- Backs the seam on top of a robot's hollow forearm, lines up the two thin shells that meet there, and gives the adhesive something to hold.
- Datum: the shells' wrist end, at the seam's outer edge.
- From there the seam's outside runs back and down through (55, 27), (117, 50) and (162, 61) mm, then turns up into the crook of the elbow through (183, 54). The walls are 2.5 mm thick. At the elbow they form a raised cuff: its outside stands 0.5 mm proud of this line, and its inside lies 0.4 mm further out than elsewhere. The inside begins to widen about 140 mm back, and is at its full width from 162 mm on. Across the seam, their inside is arched with a radius of about 20 mm.
- The hand's plug fills the first 9 mm of the wrist.
- A block inside the elbow begins 190 mm back.
- A 20 mm steel tube runs through the forearm, at least 7 mm below the shells' inside.
- The tube carries the tray. The seam only sees handling and knocks.
- Two per robot, left and right; 200 a year.

A flat strip would not lie against a surface that is arched both ways, so the liner is sintered in nylon to the shells' own inner shape.

- It is 20 mm wide, which gives each shell 10 mm to be bonded to. That is plenty for a seam that carries no tray load.
- At 1.6 mm thick it still leaves more than 5 mm to the steel tube.
- A gap of 0.18 mm to the shells holds the adhesive. Inside the cuff it grows to 0.58 mm. Methacrylate adhesive fills that too, but the liner does not line up the shells closely there, so they must be held flush while it sets.
- It starts 14 mm from the wrist's end, 5 mm behind the hand's plug, and stays 2 mm clear of the elbow block. So it can be bonded in before the hand goes on.
- It is symmetrical about the seam. One shape serves both arms.

CAD program (CadQuery, mm):

```python
"""Forearm liner. x runs back, y up and z across the seam; the brief's datum lies at (-220, 984, 0)."""

import math
import cadquery as cq

LINER_FIT = 0.18  # bond line of the long strips behind the seams
ARM_WALL = 2.5
ARM_RUNGS = (
    (-18, 1205, -6, 1205, 4, 2.2),
    (-34, 1201, 10, 1201, 13, 2.2),
    (-51, 1186, 29, 1186, 24, 2.3),
    (-59, 1150, 42, 1150, 31, 2.5),
    (-52, 1095, 42, 1095, 32, 2.3),
    (-40, 1035, 40, 1035, 31, 2.1),
    (-33, 982, 39, 975, 30, 2.0),
    (-33, 945, 38, 920, 29, 2.0),
    (-37, 930, 30, 876, 30, 2.0),
    (-45, 923, 6, 851, 31, 2.0),
    (-58, 923, -36, 846, 31, 2.0),
    (-103, 934, -90, 863, 29, 2.0),
    (-165, 957, -160, 901, 26, 2.0),
    (-220, 984, -220, 939, 22, 2.0),
    (-236, 992, -236, 950, 21, 2.0),
)
WRIST_X = -220
LINER_W, LINER_T, WRIST_SPIGOT = 20, 1.6, (38.4, 36, 10)  # behind the arm's seams; the spigot's root, tip and length
ELBOW_BLOCK = (30, 16)


def fair(rows):
    """The natural cubic spline through the rows, as a function of the row's number."""
    gaps = [math.dist(a[:4], b[:4]) for a, b in zip(rows, rows[1:])]
    bends = [[0.0] * len(rows[0]) for _ in rows]
    for _ in range(30):
        for k, (g, h) in enumerate(zip(gaps, gaps[1:]), 1):
            bends[k] = [(6 * ((c - b) / h - (b - a) / g) - g * p - h * q) / (2 * (g + h)) for a, b, c, p, q in zip(*rows[k - 1:k + 2], bends[k - 1], bends[k + 1])]

    def row(s):
        k = min(max(int(s), 0), len(gaps) - 1)
        t, u = s - k, k + 1 - s
        return [u * a + t * b + gaps[k] ** 2 / 6 * ((u ** 3 - u) * p + (t ** 3 - t) * q) for a, b, p, q in zip(rows[k], rows[k + 1], bends[k], bends[k + 1])]
    return row


def oval(turn, fullness):
    """A point of the unit superellipse."""
    c, s = math.cos(turn), math.sin(turn)
    r = (abs(c) ** fullness + abs(s) ** fullness) ** (-1 / fullness)
    return c * r, s * r


def lofted(spot, stations, wall, around=24):
    """The solid through the sections spot(station, turn), which run anticlockwise; wall moves its face inward. Its two seams keep it from twisting."""
    wires = []
    half = around // 2
    for s in stations:
        turns = [math.tau * (k / around + 0.25) for k in range(around)]
        points = [spot(s, t) - (spot(s, t + 1e-4) - spot(s, t - 1e-4)).cross(spot(s + 1e-3, t) - spot(s - 1e-3, t)).normalized() * wall for t in turns]
        if s in (stations[0], stations[-1]):  # the ends are flat
            across = (spot(s, 0) - spot(s, math.pi)).cross(spot(s, math.pi / 2) - spot(s, -math.pi / 2)).normalized()
            middle = sum(points, cq.Vector()) * (1 / around)
            points = [p - across * (p - middle).dot(across) for p in points]
        ring = points * 2

        def way(k):
            return (ring[k + 1] - ring[k - 1]) * (2 / 3) - (ring[k + 2] - ring[k - 2]) * (1 / 12)

        wires.append(cq.Wire.assembleEdges([
            cq.Edge.makeSpline(
                ring[k:k + half + 1],
                tangents=[way(k) * (1 / pace), way(k + half) * (1 / pace)],
                parameters=[pace * i for i in range(half + 1)],
                scale=False,
            )
            for k, pace in ((0, 1), (half, 2))
        ]))
    return cq.Solid.makeLoft(wires)


def halved(count):
    return [k / 2 for k in range(2 * count - 1)]


arm_rung = fair(ARM_RUNGS)


def arm_spot(s, turn):
    x0, y0, x1, y1, depth, full = arm_rung(s)
    u, v = oval(turn, full)
    return cq.Vector((x0 + x1 + (x1 - x0) * u) / 2, (y0 + y1 + (y1 - y0) * u) / 2, depth * v)


def limb(wall):
    return lofted(arm_spot, halved(len(ARM_RUNGS)), wall)


def forearm_liner():
    """The strip that lies behind the arm's seam on top of the forearm and lines up its halves."""
    front = WRIST_X + WRIST_SPIGOT[2] + 4
    back = -(ELBOW_BLOCK[0] + 2)  # in the crook, the elbow block backs the seam
    return (
        cq.Workplane("XY")
        .polyline([(front, 950), (back, 890), (back, 936.5), (front, 990)])
        .close()
        .extrude(LINER_W / 2, both=True)
        .intersect(cq.Workplane(obj=limb(ARM_WALL + LINER_FIT)))
        .cut(cq.Workplane(obj=limb(ARM_WALL + LINER_FIT + LINER_T)))
    )


result = forearm_liner()
```
